- Insulates the back of a vacuum oven's chamber, whose heated side walls may reach an estimated 265 °C.
- Datum: the chamber's middle; x to the right seen from the front, z up, in mm.
- Fills the 518 x 508 opening between the side, top and bottom boards. From the ribs' backs to the tie bars there are 51.
- These already stand on the chamber when the board goes on from behind:
  - pump stub, 28 diameter with a 40 flange: (0, 164)
  - probe head, 22: (0, 22)
  - line stubs, 14: (-150, 37) and (-150, -118)
  - earth post, 12: (-90, -10)
- A thermostat bulb, 6 diameter, is pushed in later at (233, -35).
- Four heaters must come out without removing the board. Their flanges are 55 wide and 56 high, at x ±212.5, z 20 and -166.
- It carries little more than its own weight.
- 600 a year.

Ceramic fibre board of the bio-soluble silicate grade stands 265 °C and can be cut with plain tools. The order must name that grade, since ordinary alumino-silicate ceramic fibre is classed as a carcinogen. Bio-soluble dust still irritates skin, eyes and lungs, so saw and router need dust extraction, and whoever cuts the board wears a dust mask, goggles and gloves. The board is sawn to 518 x 508 mm and 50 mm thick, which uses all but 1 mm of the depth.

The openings follow what has to pass them:

- The pump opening is 42 mm, because the 40 mm flange is already on its stub. That leaves a 7 mm ring round the 28 mm tube, to be packed afterwards.
- The probe head and line stubs get 1 mm all round, in openings of 24 and 16 mm. The earth post and bulb use the 16 mm size too.
- Each heater has a hatch of 64 x 60 mm, so its 55 x 56 mm flange comes out with at least 2 mm along each edge and 0.8 mm at the tightest corners. A separate plug can close it.

The hatches leave 13 mm of board at the side edges. Their corners are R6.5, since a router cannot cut them square.

The model, in OpenSCAD:

```openscad
// Back insulation, drawn lying flat: x and y are the brief's x and z.
// z = 0 is the rear face; the upper face lies toward the chamber.

$fn = 96;

STOUT = 2;
LEVELS = [774, 1430];  // middles of the lower and the upper chamber
INSIDE = 450;
HALF = INSIDE / 2;
WALL = 4;
OUTER = HALF + WALL;
RIB_H = 25;
SIDE_RIB_H = 30;  // deeper, to make up for the notches that the heaters pass
JACKET = OUTER + RIB_H;
SIDE_JACKET = OUTER + SIDE_RIB_H;
WOOL = 50;
WOOL_PLAY = 2;
WOOL_R = 6.5;
HATCH = [64, 60];
HATCH_X = 214;
EARTH_POST_AT = [-90, -10];
SHELF_Z = [-156, 30];
HEATER_Z = [for (z = SHELF_Z) z - 10];  // the heaters' middles, 10 below the shelves' top faces
SHOE = [25, 12, 40];
PUMP_PORT = [0, 164];
PROBE_PORT = [0, SHELF_Z[1] - STOUT - SHOE[1] / 2];
POCKET_D = 8;
LIMITER_AT = [175, -35];
BULB_AT = [OUTER + POCKET_D / 2, LIMITER_AT[1]];
LINE_PORT_X = -150;
STUB_D = 14;
PROBE_HEAD = 22;
GAUGE_AT = [83, 1467];
VENT_AT = [122, 1312];
KF_OD = 40;

module rounds(d, places = [[0, 0]]) {
    for (p = places)
        translate(p) circle(d = d);
}

module pads(size, places = [[0, 0]], r = 0) {
    for (p = places)
        translate(p)
            offset(r = r)
                square([size[0] - 2 * r, size[1] - 2 * r], center = true);
}

function pair(span, level = 0) = [[-span / 2, level], [span / 2, level]];

GAUGE_PORT = [LINE_PORT_X, GAUGE_AT[1] - LEVELS[1]];
VENT_LINE_PORT = [LINE_PORT_X, VENT_AT[1] - LEVELS[1]];

module board() {
    linear_extrude(WOOL)
        difference() {
            pads([2 * SIDE_JACKET, 2 * JACKET]);
            rounds(KF_OD + WOOL_PLAY, [PUMP_PORT]);
            rounds(PROBE_HEAD + WOOL_PLAY, [PROBE_PORT]);
            rounds(STUB_D + WOOL_PLAY, [GAUGE_PORT, VENT_LINE_PORT, EARTH_POST_AT, BULB_AT]);
            pads(HATCH, [for (z = HEATER_Z) each pair(2 * HATCH_X, z)], r = WOOL_R);
        }
}

board();
```
